Design the seal that keeps grease in and road dirt out of a ball joint under a truck; we build 4,000 joints a year.

Heights run from the ball's centre along the stud. The housing has a groove 47 mm in diameter from 17 to 21 mm, then a 51 mm lip up to 22.5 mm. Below the groove is a 64 mm shoulder. The stud has a cylindrical land of 32.2 mm from 28 to 32 mm, where the frame's eye begins. A steel face stands 43 mm to one side of the stud's axis.

The stud tilts 12 degrees any way about the ball's centre and also turns right round; it may turn inside the seal. A flat wire clip, 1.4 mm wide, will tighten each end and must not slip off. The seal meets oil, grease, salt water and -30 to 80 C.

Chloroprene rubber stands grease, weather and cold, and the boot is compression moulded over a core.

At 12 degrees the stud's land swings about 6 mm sideways. The boot therefore bulges to 61 mm outside, with a 1.5 mm wall that folds easily and stays clear of the steel face. Its corners are rounded, 3 mm inside.

The foot has a 46.4 mm bore for the 47 mm groove, and the collar a 31.6 mm bore for the 32.2 mm land. Each is 0.6 mm small, so it grips before its clip is on. Foot and collar are both 4 mm high and fill their seats. At the free edge of each, a bead 1 mm high keeps the clip from sliding off.

The widest part inside is 58 mm, so the foot has to stretch by a quarter to come off the core, which thin rubber does without tearing.

The model, in FreeCAD:

```python
"""Boot."""

import FreeCAD as App
import Part
from FreeCAD import Vector

SHOULDER_AT = 17
BOOT_GROOVE = (47, SHOULDER_AT, 4)
BOOT_D, BOOT_T, BOOT_COLLAR, BOOT_GRIP = 61, 1.5, 4, 0.6
COLLAR_STARTS = 28
TAPER_D = 32.2
TAPER_AT = COLLAR_STARTS + BOOT_COLLAR


def band(d, z, width):
    """A plain round band of one diameter, from z up."""
    return Part.makeCylinder(d / 2, width, Vector(0, 0, z))


def boot_core(grow=0):
    """The room inside the boot; grown by the wall, the boot's outside."""
    low, high = SHOULDER_AT + BOOT_GROOVE[2] - grow, COLLAR_STARTS + grow
    bulge = band(BOOT_D - 2 * BOOT_T + 2 * grow, low, high - low)
    rims = [e for e in bulge.Edges if isinstance(e.Curve, Part.Circle)]
    bulge = bulge.makeFillet(3 + grow, rims)
    return bulge.multiFuse([
        band(BOOT_GROOVE[0] - BOOT_GRIP + 2 * grow, SHOULDER_AT, BOOT_GROOVE[2]),
        band(TAPER_D - BOOT_GRIP + 2 * grow, COLLAR_STARTS, BOOT_COLLAR),
    ])


boot = boot_core(BOOT_T)
for d, z in ((BOOT_GROOVE[0], SHOULDER_AT), (TAPER_D, TAPER_AT - 1)):  # beads that keep the clips on
    boot = boot.fuse(band(d + 4 * BOOT_T, z, 1))
boot = boot.removeSplitter().cut(boot_core())

result = boot
Part.show(result)
```
